Between a servo motor's encoder room and its lid lies a gasket that must hold off oil and coolant jets. The lid's outline is an 88 mm circle round the shaft's axis, with a 60 mm wide block that rises to 56 mm above the axis. The room's wall is 4 mm thick at the sides and below, with a boss 10.4 mm across round each screw. At the top the room's mouth ends 51.3 mm above the axis, less two ribs of 3 mm radius, centred 6.35 mm to either side at 53 mm up.

The lid rests on four metal collars 6 mm across, which hold it 1.6 mm off the rim. They stand 26.8 mm to either side at 41.4 mm up, and 33.4 mm to either side at 23.4 mm down. Both faces are castings, and the lid's is left as cast. Quantity: 8,000 a year.

An as-cast face is not flat enough for a thin hard gasket, so this one is closed-cell NBR sponge, 2.5 mm thick. The collars squeeze it to 1.6 mm, by 36%, which is far more than the castings stray. Closed cells keep coolant from soaking through, and NBR stands oil.

The outer edge follows the lid. At each collar a notch 6.4 mm wide, open to the outside, clears the metal by 0.2 mm all round. A band 3 mm wide runs past on the inner side, so the screw holes lie outside the seal and need no sealing of their own. The boss reaches 5.2 mm from the screw's axis and the notch takes 3.2 mm of that, so 2 mm of the band seals on the rim, and the inner 1 mm hangs over the room. The shape is flat and has no separate screw holes, so one stroke of a steel-rule die cuts it.

The part in CadQuery (millimetres):

```python
"""Cover gasket."""

import math
import cadquery as cq

PAD_W = 60
PAD_H = 58
REAR_D = 88
REAR_WALL = 4
PAD_WALL = 7.5
PAD_RIB_Y, PAD_RIB_R = 53, 3
COVER_SIDE_ANGLE = 35
COVER_TOP_Y = 41.4
COVER_INSET = 3.2
GASKET_T = 2.5
GASKET_NOTCH = 6.4
GASKET_BAND = 3
COVER_TOP = 56
SWIVEL_X = 16.25
BASE_PITCH = 19.8


def polar(r, angle):
    return r * math.cos(math.radians(angle)), r * math.sin(math.radians(angle))


COVER_HOLES = [(side * x, y) for x, y in ((PAD_W / 2 - COVER_INSET, COVER_TOP_Y), polar(REAR_D / 2 - COVER_INSET, -COVER_SIDE_ANGLE)) for side in (1, -1)]


def keyhole(inset, top, corner):
    """The lid's outline, moved inward by the inset: round, with the block on top."""
    block = cq.Workplane("XY").box(PAD_W - 2 * inset, top, GASKET_T, centered=(True, False, False))
    return (
        cq.Workplane("XY")
        .circle(REAR_D / 2 - inset)
        .extrude(GASKET_T)
        .union(block)
        .edges("|Z").edges(">>Y[-2]").fillet(4 + inset)
        .edges("|Z").edges(">Y").fillet(corner)
    )


def rear_opening(boss, blend):
    """The gasket's inner edge: the mouth of the encoder room, kept off each screw's axis by the radius boss, with the room's two ribs at the top."""

    def at_boss(edge):
        c = edge.Center()
        return any(abs(math.dist((c.x, c.y), h) - boss) < 0.01 and abs(abs(c.x) - abs(h[0])) < 0.99 * boss for h in COVER_HOLES)

    bosses = cq.Workplane("XY").pushPoints(COVER_HOLES).circle(boss).extrude(GASKET_T)
    ribs = (
        cq.Workplane("XY")
        .pushPoints([(side * (SWIVEL_X - BASE_PITCH / 2), PAD_RIB_Y) for side in (1, -1)])
        .circle(PAD_RIB_R)
        .extrude(GASKET_T)
    )
    return (
        keyhole(REAR_WALL, PAD_H - PAD_WALL + 0.8, 2.5)
        .cut(bosses)
        .edges("|Z").filter(at_boss).fillet(blend)
        .cut(ribs)
        .edges("|Z").edges(">Y").filter(lambda e: abs(e.Center().x) < SWIVEL_X).fillet(1.5)
    )


def gasket_outline():
    """The band runs inside the screws, and is notched round their collars."""
    outline = keyhole(0, COVER_TOP, 3).cut(rear_opening(GASKET_NOTCH / 2 + GASKET_BAND, 1))
    notch = (
        cq.Workplane("XY")
        .center(REAR_WALL, 0)
        .slot2D(2 * REAR_WALL + GASKET_NOTCH, GASKET_NOTCH)
        .extrude(GASKET_T)
    )
    for (x, y), way in zip(COVER_HOLES, (0, 180, -COVER_SIDE_ANGLE, 180 + COVER_SIDE_ANGLE)):
        outline = outline.cut(notch.rotate((0, 0, 0), (0, 0, 1), way).translate((x, y, 0)))
    return outline


result = gasket_outline()
```
